In a jewellery tray, the long cross dividers have card cores that need a soft covering, since rings and chains lie against them. Each core is 3 mm thick and 303.8 mm long, stands on the tray's lined floor with its flat top 28 mm above it, and has two 4 mm wide slots, 95.5 mm either side of its middle, open at the top and ending 14 mm above the floor. Covered dividers 4 mm thick, with tops 30.5 mm above the floor, drop into those slots from above, and the tray's lined end walls are 304 mm apart. Two are used per box, 20,000 a year.

The crossing dividers are 4 mm thick when covered, and this one should look the same. Over a 3 mm core that leaves 0.5 mm a face, so the sleeve is 0.5 mm suede fabric.

It is one strip, 303.8 mm long and about 60 mm wide before folding (two legs of 27.5 mm and 5.5 mm round the top). The fold goes over the top edge, where hands and jewellery touch, and both raw edges end at the floor.

The top is a half round of 2 mm outside radius instead of a tight fold on the card's corners. It stands 29.5 mm above the floor, 1 mm below the crossing dividers, whose tops therefore run through unbroken. The sleeve has the same two 4 mm slots as the core, down to 14 mm above the floor, and is die-cut with them.

The part in OpenSCAD (millimetres):

```openscad
// Cross sleeve. z = 0 is the inside of its round top, 29 mm above the tray's lined floor.

$fn = 96;

SKIN = 0.5; // skived bonded leather and suede fabric
LINER = 1; // backed lining
WALL = 6;
CARD = 3;
PLAY = 0.2;
WIDTH = 320;
MAIN_X = 95.5;
DIVIDER_H = 30;
STEP = 1; // cross dividers lie lower than the main ones
OUTER = WIDTH / 2 - SKIN;
INNER = OUTER - WALL;
CLEAR = INNER - SKIN;
SLEEVE = CARD + 2 * SKIN;
length = 2 * (CLEAR - LINER) - PLAY;
height = DIVIDER_H - STEP;
slots = [-MAIN_X, MAIN_X];
eps = 0.01;

module round_top(width, depth) {
    translate([0, -CARD / 2])
        circle(d = width);
    translate([-width / 2, -depth])
        square([width, depth - CARD / 2]);
}

module part() {
    rotate([90, 0, 90])
        linear_extrude(height = length, center = true)
            difference() {
                round_top(SLEEVE, height);
                round_top(CARD, height + eps);
            }
}

difference() {
    part();
    for (x = slots)
        translate([x, 0, 0])
            cube([SLEEVE, 2 * SLEEVE, height + STEP], center = true);
}
```
